A cylindrical power capsule is pushed by hand into an ROV's frame, where its connector must meet its socket the right way round. This part sets the angle.

- The capsule is 130 mm in diameter and 260 mm long. Each end cap has one radial M4 thread at the bottom, 7 mm from the capsule's end.
- The capsule passes two frame plates, each 8 mm thick, with a notch at the foot of its 130.8 mm hole. The notch is 12.6 mm wide and reaches 9 mm below the capsule's lowest line.
- The angle must be right within half a degree.
- The crew may twist the capsule with 10 N m while pushing it in.
- Sea water, against anodised aluminium.
- 300 a year.

A straight flat bar along the whole capsule engages both notches and needs no machining on the capsule beyond its two threads. I cut it by laser from 5 mm 6061-T6 plate, drill it in a jig, and hard anodise it. That hardens the sliding faces, and it puts no second metal beside the frame.

It is 12.4 mm wide, so it has 0.1 mm on each side in the notch. The capsule can also shift 0.4 mm sideways in the plates' holes. At 67 mm from the axis these 0.5 mm are 0.43 degrees each way, within the half degree. A 12 mm bar held only by its screws would have 0.3 mm in the notch and another 0.25 mm in its 4.5 mm screw holes. With the capsule's 0.4 mm that makes 0.95 mm, or about 0.8 degrees, which misses by 0.3. A twist of 10 N m presses on the notch with 10 / 0.067 = 150 N, which two M4 screws hold easily. But between them the 12 mm bar would be free to bend sideways, at its middle by 150 x 246³ / (48 x 69,000 x 720) = 0.9 mm, which is another 0.8 degrees.

So the bar is also glued to the capsule between the end caps, which still draw out once its screws are gone. Thick epoxy fills the 0.3 mm that the round capsule leaves under the bar's edges. A gauge on the capsule's connector holds both ends of the bar in line until the glue has set, so neither the bending nor the screws' play counts. The connector's cap can turn a little on its own screws, so the gauge must set it again whenever it has been off. Each plate can shift 0.3 mm on the frame's rods, and then the bar may jam. I therefore ask the frame's designer for a 12.5 mm gauge bar that lines up both notches while the frame is bolted together.

With 5 mm of bar and 2.2 mm of button head, 1.8 mm stays free below, or 1.4 mm when the capsule rests in the plates' holes. The bar is 260 mm long, with holes 246 mm apart. Its corners are cut back by 3 mm, so it finds the notch without careful aiming.

CAD program (FreeCAD, mm):

```python
"""Key rail. The origin is the middle of the face that lies on the capsule; y runs along the capsule, and z points down, away from it."""

import FreeCAD as App
import Part
from FreeCAD import Vector

Z = Vector(0, 0, 1)
SIDES = (1, -1)  # the bar's two ends
CLEAR = {2: 2.4, 2.5: 2.9, 3: 3.4, 4: 4.5, 5: 5.5, 6: 6.6, 8: 9}

CAPSULE = {"length": 232, "flange": 14}  # 130 x 260 over its caps
KEY_RAIL = (12.4, 5)  # 0.1 of play on each side in the notch; glued to the capsule between its end caps

RAIL_L = CAPSULE["length"] + 2 * CAPSULE["flange"]
RAIL_SCREWS = [(0, s * (RAIL_L - CAPSULE["flange"]) / 2) for s in SIDES]


def rail_sketch():
    """Its ends are cut to a lead-in."""
    x, y, c = KEY_RAIL[0] / 2, RAIL_L / 2, 3
    corners = [
        (x, y - c), (x - c, y), (c - x, y), (-x, y - c),
        (-x, c - y), (c - x, -y), (x - c, -y), (x, c - y),
    ]
    points = [Vector(px, py, 0) for px, py in corners]
    return Part.Face(Part.makePolygon(points + points[:1]))


def rail_holes():
    return [Part.makeCylinder(CLEAR[4] / 2, KEY_RAIL[1], Vector(*at, 0), Z) for at in RAIL_SCREWS]


sketch = rail_sketch()
thickness = KEY_RAIL[1]
holes = rail_holes()

piece = sketch.extrude(Z * thickness)
for hole in holes:
    piece = piece.cut(hole)

result = piece
Part.show(result)
```
